The main housing of a hand-held plunger pipette, shared by left- and right-handed users for hours. Heights are from its foot, distances from the plunger axis; the ejector is behind.
- Mechanism body, from below: Ø17.6 barrel, flange top at height 4; two Ø2.2 screws 8.4 behind, 7.65 each side.
- Counter frame, from above: stands at 6.5 on those screws, 22.8 wide.
- Window: 22 × 8.4, centre at 50.4, outer face 11.85 in front.
- Calibration: side access 3.6 × 1.3 at 40.55, on the right seen from behind.
- Top cap: seat at 97.3 on the axis; Ø2.4 peg 31.5 in front; side screws Ø2.2, 12 behind, at 91.
- Rear cover: edge 10.2 behind at the foot, 17.2 at height 50, which leaves a gap of 0.2.
- Ejector: slides 11.5 down; thumb button 20.5 behind, Ø4 rod in a Ø5.8 spring 14.5 behind.
- Grip at most 30 wide; hangs from forefinger or stand; thumb load 45 N.
- 70% ethanol, 121 °C steam; instrument limit 130 g.
- 20,000 a year.

The ejector needs the back open, and an open shell would give when squeezed. A 2.5 mm floor, from 4 to 6.5 mm above the foot, therefore ties the two sides. It also locates the mechanism: the body's flange lies under it, the counter frame stands on it, and two screws clamp all three. Its hole is 17.7 mm for the 17.6 mm barrel.

PVDF stands both steam and ethanol. It is a heavy plastic, so the walls are only about 2 mm over most of the grip, which is 26.8 mm wide. At 20,000 a year it is injection moulded. The inside widens upward and downward from the floor, so one core can leave through the top and another through the foot.

The hook reaches 42 mm in front of the axis, to rest on the forefinger or hang on a stand. It is cored out under the top cap to save weight. Its strength under the 45 N thumb load is to be tested.

CAD program (CadQuery, mm):

```python
"""Handle."""

import cadquery as cq
from math import cos, hypot, pi, radians, sin, sqrt, tan

DRAFT = 0.6
LEAN = tan(radians(DRAFT))
PLAY = 0.12  # a side, between mouldings
WIDEST_X, RIM_Z = 2, 97.3
OUTSIDE = [(0, 12.1, 11.2, 22, 0), (12, 12.6, 11.8, 23.1, 0), (38, 13.3, 12.5, 25.3, 0), (50, 13.4, 13.2, 25.9, 0),
           (60, 13.4, 14.1, 26.2, 0), (67, 13.4, 14.3, 26.3, 0), (76, 13.3, 13.7, 26.4, 0), (83, 13.2, 13.1, 26.4, 0),
           (87.5, 13.2, 13.9, 26.4, 0), (91, 13.2, 17, 26.4, 0), (93.3, 13.2, 24, 26.4, 0.1), (94.8, 13.2, 32, 26.4, 1),
           (96, 13.2, 39, 26.4, 2.6), (97, 13.2, 41.3, 26.4, 1.6), (99.5, 13.2, 42.2, 26.4, 0), (125, 13.2, 42.2, 26.4, 0)]
INSIDE = [(-3, 10.65, 9.8, 20.4), (12, 10.85, 10.2, 21.6), (38, 11.15, 10.8, 23.9), (52, 11.3, 11, 24.7), (65, 11.45, 11.2, 24.95),
          (82, 11.65, 11.45, 25.2), (88, 11.7, 12, 25.25), (92.5, 11.75, 15.2, 25.3), (94.8, 11.8, 22, 25.35), (96, 11.83, 27, 25.4),
          (99, 11.87, 28.2, 25.45), (125, 12.15, 28.6, 25.8)]
BOW = (50, 85, 100, 125)  # the rows take on the curve of the top, and lose it again above the handle
HOOK_X, HOOK_R, DIP_R, HOOK_BLEND = -22, 24, 42, 32
SEAM = [(7.6, -13), (10, 0), (14.2, 23), (17, 50), (17.6, 69), (16.5, 100)]  # x, z of the handle's back edge
SEAT, BASE_H, FLOOR_T = (10.75, 10, 21), 4, 2.5  # the body's flange lies under a floor that ties the handle's sides
TIES = [(8.4, 7.65), (8.4, -7.65)]
TIE_SCREW = (2.2, 13, 4.2, 1.8)
PORT_W, PORT_H = 3.6, 1.3  # calibration port, on the right seen from behind (+y)
LABEL_Z, LABEL_L, LABEL_W, LABEL_H = 24.6, 27, 9, 0.6
WINDOW_Z, WINDOW_L, WINDOW_W, WINDOW_X, WINDOW_T = 50.4, 22, 8.4, -9.65, 2.2
SIDE_X, SIDE_Z, SIDE_Y = 12, 91, 12.1  # the side screws, under their heads
SIDE_D = 2.2
SIDE_HEAD = 5.5
SIDE_HEAD_H = 1.2
PEG_X = -31.5
PEG_D = 2.4
PEG_Z = 101.6
FRAME_Z = 37.5
PLATE_T = 2.3
BARREL_D = 17.6
DRUM_D = 17
RING_GAP = 0.1
RING_Z = FRAME_Z + PLATE_T + RING_GAP
PORT_Z = RING_Z + PORT_H / 2
DIP_X = HOOK_X + (HOOK_R + DIP_R) * sin(radians(HOOK_BLEND))
BLEND_X = HOOK_X + HOOK_R * sin(radians(HOOK_BLEND))


def crest(x):
    """Height of the handle's top edge over its height on the axis: a dip, then the arch of the hook."""
    dip = sqrt(DIP_R**2 - DIP_X**2)
    if x > BLEND_X:
        return dip - sqrt(DIP_R**2 - (x - DIP_X) ** 2)
    return dip - (HOOK_R + DIP_R) * cos(radians(HOOK_BLEND)) + sqrt(HOOK_R**2 - (x - HOOK_X) ** 2)


def above_crest(z):
    """All that lies over the top edge, if that crosses the axis at z."""
    a, b, c, d, e = [(x, z + crest(x)) for x in (HOOK_X - HOOK_R + 1, HOOK_X, BLEND_X, DIP_X, 35)]
    return (
        cq.Workplane("XZ")
        .moveTo(*a)
        .threePointArc(b, c)
        .threePointArc(d, e)
        .lineTo(70, e[1])
        .lineTo(70, z + 60)
        .lineTo(-70, z + 60)
        .lineTo(-70, a[1])
        .close()
        .extrude(50, both=True)
    )


def behind_seam():
    return (
        cq.Workplane("XZ")
        .moveTo(*SEAM[0])
        .spline(SEAM[1:], includeCurrent=True)
        .lineTo(60, SEAM[-1][1])
        .lineTo(60, SEAM[0][1])
        .close()
        .extrude(50, both=True)
    )


def oval(z, half, front, back, droop=0, bow=0):
    """A section of the handle: two half ellipses, which bow lifts toward the curve of the top."""
    halves = []
    for way, reach in ((-1, front + WIDEST_X), (1, back - WIDEST_X)):
        turns = [k * pi / 16 for k in range(17)]
        plan = [(WIDEST_X + way * reach * sin(t), -way * half * cos(t), z - droop * (way < 0) * sin(t) ** 6) for t in turns]
        slope = bow * (crest(WIDEST_X + 0.5) - crest(WIDEST_X - 0.5))
        ends = [cq.Vector(1, 0, slope) * (side * way * reach * pi / 16) for side in (1, -1)]
        points = [cq.Vector(x, y, h + bow * crest(x)) for x, y, h in plan]
        halves.append(cq.Edge.makeSpline(points, tangents=ends, parameters=list(range(17)), scale=False))
    return cq.Wire.assembleEdges(halves)


def flowing(rows, count=60):
    """A smooth body: sections at even steps on curves that pass through the rows and never overshoot them."""
    steps = [hypot(b[0] - a[0], (b[2] - a[2]) / 2) for a, b in zip(rows, rows[1:])]
    rates = [[(q - p) / h for p, q in zip(a, b)] for a, b, h in zip(rows, rows[1:], steps)]
    slopes = [rates[0], *([2 * p * q / (p + q) if p * q > 0 else 0 for p, q in zip(a, b)] for a, b in zip(rates, rates[1:])), rates[-1]]
    sections = []
    for i in range(count):
        s, k = i * sum(steps) / (count - 1), 0
        while k < len(steps) - 1 and s > steps[k]:
            s, k = s - steps[k], k + 1
        t, h = s / steps[k], steps[k]
        row = [a + (b - a) * ease(t) + h * t * (1 - t) * (p * (1 - t) - q * t) for a, b, p, q in zip(rows[k], rows[k + 1], slopes[k], slopes[k + 1])]
        sections.append(oval(*row, bow=ease((row[0] - BOW[0]) / (BOW[1] - BOW[0])) * ease((BOW[3] - row[0]) / (BOW[3] - BOW[2]))))
    return cq.Workplane(obj=cq.Solid.makeLoft(sections))


def ease(t):
    t = min(max(t, 0), 1)
    return t * t * (3 - 2 * t)


def handle_blank():
    """The handle before it is hollowed: grip, hook, label panel and screw bosses."""
    panel = flowing([(z, half, front + LABEL_H, back) for z, half, front, back, _ in OUTSIDE[:4]], 12)
    label = (
        cq.Workplane("XY")
        .box(8, LABEL_W, LABEL_L)
        .edges("|X")
        .fillet(2)
        .translate((-12, 0, LABEL_Z))
        .intersect(panel)
    )
    top = SIDE_Y + SIDE_HEAD_H
    bosses = (
        cq.Workplane("YZ", origin=(SIDE_X, 0, SIDE_Z))
        .moveTo(top, 0)
        .lineTo(top, 3.5)
        .radiusArc((top - 2.6, 4.9), 4)
        .lineTo(2.6 - top, 4.9)
        .radiusArc((-top, 3.5), 4)
        .lineTo(-top, 0)
        .close()
        .revolve(360, (0, 0), (1, 0))
    )
    return label.union(flowing(OUTSIDE)).union(bosses).cut(above_crest(RIM_Z)).cut(behind_seam())


def handle_room():
    below = cq.Workplane("XY", origin=(0, 0, BASE_H + FLOOR_T - 20)).box(100, 100, 20, centered=(True, True, False))
    return flowing(INSIDE).cut(below)


def handle_seat():
    """The room under the handle's floor, and the floor's holes for the body and its screws."""
    sections = [oval(z, *(size + (BASE_H - z) * LEAN for size in SEAT)) for z in (-15, BASE_H)]
    barrel = cq.Workplane("XY").circle(BARREL_D / 2 + 0.05).extrude(BASE_H + FLOOR_T)
    ties = cq.Workplane("XY").pushPoints(TIES).circle(TIE_SCREW[0] / 2 + PLAY).extrude(BASE_H + FLOOR_T)
    return cq.Workplane(obj=cq.Solid.makeLoft(sections, True)).union(barrel).union(ties)


def port():
    """The calibration port, through the handle and a rail of the counter frame."""
    return cq.Workplane("XY", origin=(0, DRUM_D / 2, PORT_Z)).box(PORT_W, 20, PORT_H, centered=(True, False, True))


def handle_openings():
    """The window in its scoop, the seats of the side screws, and the hole for the cap's peg."""
    window = (
        cq.Workplane("YZ", origin=(WINDOW_X + 1, 0, WINDOW_Z))
        .slot2D(WINDOW_L, WINDOW_W, 90)
        .extrude(-WINDOW_T - 1)
        .faces("<X")
        .workplane()
        .slot2D(WINDOW_L, WINDOW_W, 90)
        .extrude(4, taper=-20)
    )
    seats = cq.Workplane("XZ", origin=(SIDE_X, 0, SIDE_Z)).circle(SIDE_D / 2 + PLAY).extrude(SIDE_Y + 3, both=True)
    for side in (1, -1):
        head = cq.Workplane("XZ", origin=(SIDE_X, -side * SIDE_Y, SIDE_Z)).circle(SIDE_HEAD / 2 + PLAY).extrude(side * 3)
        seats = seats.union(head)
    peg = cq.Workplane("XY", origin=(PEG_X, 0, PEG_Z - 0.2)).circle(PEG_D / 2).extrude(6)
    return window, seats, peg


result = handle_blank()
for space in (handle_room(), handle_seat(), port(), *handle_openings()):
    result = result.cut(space)
```
